Ninety times a year we need a prop for a small sloping shelf on a vehicle's tailgate. The shelf is 4 mm aluminium, 92 mm wide, and carries a pole in a tube. Its underside meets the gate's outer face 4 mm below the datum point, falls outward by 20 degrees and ends about 108 mm from the gate. Under the tube the shelf has a 10 mm drain hole, on its middle line and 61 mm from the gate. The shelf has its own bolts above the datum. The prop's two M6 bolts pass through the gate 26 mm to one side of the shelf's middle, 42 and 66 mm below the datum. On rough ground the pole loads the shelf with up to 79 N m about the gate. The parts stand in rain and mud.

The moment wants depth, not thickness. A web stands on edge under the shelf's middle, 4 mm thick and up to 72 mm deep. Its weakest section is the fold at the gate, 56 mm deep, with a section modulus of about 2,090 mm³, so 79 N m gives 38 MPa. It tapers outward as the moment falls and ends 100 mm out, just short of the shelf's edge.

Its upper edge is cut at the shelf's 20 degrees, so it lies along the underside and can be welded there without fitting. As drawn, though, the web blocks the shelf's drain: it covers the middle 4 mm of the 10 mm hole, and the weld would close the 3 mm left on each side. The shelf's designer is therefore asked to move the hole, before the parts are made, 12 mm to one side of the shelf's middle, which leaves 5 mm between its edge and the web for the weld. The hole should also move outward, to 85 mm from the gate: rain gathers at the tube's low outer side, where a hole 61 mm out leaves it 11 mm deep, and this one 2 mm.

To reach the bolts, the same sheet is folded once by 90 degrees into a flange against the gate, from 24 to 80 mm below the datum, with two 6.6 mm holes. The flange lies to one side only: that needs a single fold, and a spanner gets at both bolts from the open side. The part is 5052-H32, laser cut, which suits both the fold and the weld to an aluminium shelf.

CAD program (CadQuery, mm):

```python
"""Holder rib."""

import math
import cadquery as cq


def sin(angle): return math.sin(math.radians(angle))


def cos(angle): return math.cos(math.radians(angle))


def tan(angle): return math.tan(math.radians(angle))


CLEAR = {3: 3.4, 4: 4.5, 5: 5.5, 6: 6.6, 8: 9, 10: 11, 12: 13.5, 16: 17.5}  # ISO 273 clearance holes
BEND_R = 1.5  # inside bend radius, in thicknesses
CUP_TILT = 20
CUP_T = 4
CUP_BOLTS = [(-16, 27), (16, 27), (26, -42), (26, -66)]  # about the root of the shelf


def setback(angle, t):
    """From the outside corner of a fold to where its bend begins."""
    return (BEND_R + 1) * t * tan(abs(angle) / 2)


def make_holder_rib():
    rise = setback(90, CUP_T)
    root, top, low = rise - CUP_T / 2, -24, -80
    inner, outer = BEND_R * CUP_T, (BEND_R + 1) * CUP_T

    # flange and bend
    rib = (
        cq.Workplane("XZ", origin=(0, top, 0))
        .moveTo(38, 0)
        .lineTo(root, 0)
        .threePointArc((root - outer * cos(45), rise - outer * sin(45)), (root - outer, rise))
        .lineTo(root - inner, rise)
        .threePointArc((root - inner * cos(45), rise - inner * sin(45)), (root, CUP_T))
        .lineTo(38, CUP_T)
        .close()
        .extrude(top - low)
        .edges("|Z and >X")
        .fillet(6)
    )
    bolts = cq.Workplane("XY").pushPoints(CUP_BOLTS[2:]).circle(CLEAR[6] / 2).extrude(CUP_T)

    # web, cut to the slope of the cup
    under = [(-CUP_T / cos(CUP_TILT) - z * tan(CUP_TILT), z) for z in (rise, 100)]
    web = (
        cq.Workplane("YZ", origin=(-CUP_T / 2, 0, 0))
        .polyline([(low, rise), *under, (under[1][0] - 6, under[1][1]), (low, rise + 10)])
        .close()
        .extrude(CUP_T)
    )
    return rib.cut(bolts).union(web)


result = make_holder_rib()
```
